Above a robot's elbow, one support carries the hose package's guide tube and connections. Positions (x forward, y left) are from the elbow axis.

- Elbow: four M8 threads at x = 184 and 260, y = ±28.
- Guide tube, 90 mm across with its axis 47 mm above the support, held from below by M6: (-150, ±10), (472, 0), (494, 0).
- Conduit holder, M10 from below: (-261, -92). The 44 mm conduit loops up through the support near x = -250, y = 0, and slides through it by up to 335 mm as the robot moves.
- Electrical coupling: four M5 around (-5, 67), at ±20 and ±27.
- Water bracket: two M5 at x = 144 and 198, y = 63.
- Cable ties near (229, -22), (335, 25) and (186, 91).
- Load: 300 N at the conduit holder, shocks included.
- Spatter and splashed water; 400 a year.

Everything here mounts on one level, so a flat plate does the work of several brackets. I laser cut it from 9.53 mm 6061-T6, which makes the outline, clearance holes and tie slots in one pass. Afterwards the six M5 holes are tapped, with nearly two diameters of thread, and the edges of the conduit's window are rounded with a router. Anodising protects it.

The rear overhang decides the thickness. The weakest section is at the first elbow screws, 445 mm ahead of the conduit holder, where holes and slots leave 120 mm of width. There 300 N gives 134 N m / 1,820 mm³ = 74 MPa, which is low for this alloy, and aluminium keeps weight off the elbow.

The plate is 80 mm wide along the tube and widens to 152 mm where the coupling and water bracket stand. The tube passes so low over the four elbow screws that ordinary M8 cap heads, 8 mm high, would foul it by 0.1 mm. So these four are low-head screws to DIN 7984, 5 mm high, which clear it by 2 mm. At the back it spreads sideways to the conduit holder, around a rounded window of 110 x 56 mm. The 44 mm conduit passes through that with only 6 mm to spare on each side, so it will rub on the edges as it sways and slides. Square edges would chafe through it, so both edges of the window are rounded to a 3 mm radius before the plate is anodised.

The model, in CadQuery:

```python
"""Guide rail."""

import cadquery as cq


def grid(us, vs):
    return [(u, v) for u in us for v in vs]


def oblongs(points, length, width, r):
    """Cutters with rounded corners, centred on the points."""
    return cq.Workplane("XY").pushPoints(points).rect(length, width).extrude(T).edges("|Z").fillet(r)


T = 9.53
RAIL_SCREWS = grid((184, 260), (-28, 28))  # for low-head M8 screws, 5 high, which clear the guide tube
SLEEVE_X = 229
RAIL_TIE_Y = -22
RISER_TIE = (186, 91)
TURN_TIE = (335, 53)
REAR_CAP_SCREWS, FRONT_CAP_SCREWS, REAR_TRUMPET_AT = grid((-150,), (-10, 10)), grid((472, 494), (0,)), (-261, -92)
COUPLING_AT = (-5, 67)
COUPLING_SCREWS = grid((-20, 20), (-27, 27))
UNION_X = (132, 210)
UNION_Y = (48, 78)
UNION_BRACKET_SCREWS = grid((UNION_X[0] + 12, UNION_X[1] - 12), (sum(UNION_Y) / 2,))
WINDOW, WINDOW_EDGE = (-286, -176, -28, 28), 3  # the conduit slides through it, and rubs on its rounded edges

# The plate, with one larger corner at the rear left
plate = (
    cq.Workplane("XY")
    .polyline([(515, -40), (515, 40), (205, 40), (205, 112), (-40, 112), (-40, 40), (-298, 40), (-298, -126), (-205, -126), (-70, -40)])
    .close()
    .extrude(T)
    .edges("|Z")
    .filter(lambda e: not (e.Center().x < -297 and e.Center().y > 0))
    .fillet(8)
    .edges(cq.selectors.NearestToPointSelector((-298, 40, T / 2)))
    .fillet(30)
)

# The window and its rounded edges
rear, front, right, left = WINDOW
plate = (
    plate.cut(oblongs([((rear + front) / 2, (right + left) / 2)], front - rear, left - right, 22))
    .faces("|Z")
    .edges(cq.selectors.BoxSelector((rear - 1, right - 1, -1), (front + 1, left + 1, T + 1)))
    .fillet(WINDOW_EDGE)
)

# Slots for the ties
plate = (
    plate.cut(oblongs([(SLEEVE_X + s, RAIL_TIE_Y) for s in (-9, 9)], 7, 12, 2))
    .cut(oblongs([(TURN_TIE[0], 25.5)], 12, 7, 2))
    .cut(oblongs([(RISER_TIE[0], RISER_TIE[1] + s) for s in (-9, 9)], 12, 7, 2))
)

# Screw holes, the trumpet's hole and the threads
result = (
    plate.faces(">Z")
    .workplane(origin=(0, 0, 0))
    .pushPoints(RAIL_SCREWS)
    .hole(9)
    .pushPoints(REAR_CAP_SCREWS + FRONT_CAP_SCREWS)
    .hole(7)
    .pushPoints([REAR_TRUMPET_AT])
    .hole(11)
    .pushPoints([(COUPLING_AT[0] + u, COUPLING_AT[1] + v) for u, v in COUPLING_SCREWS] + UNION_BRACKET_SCREWS)
    .hole(5)
)
```
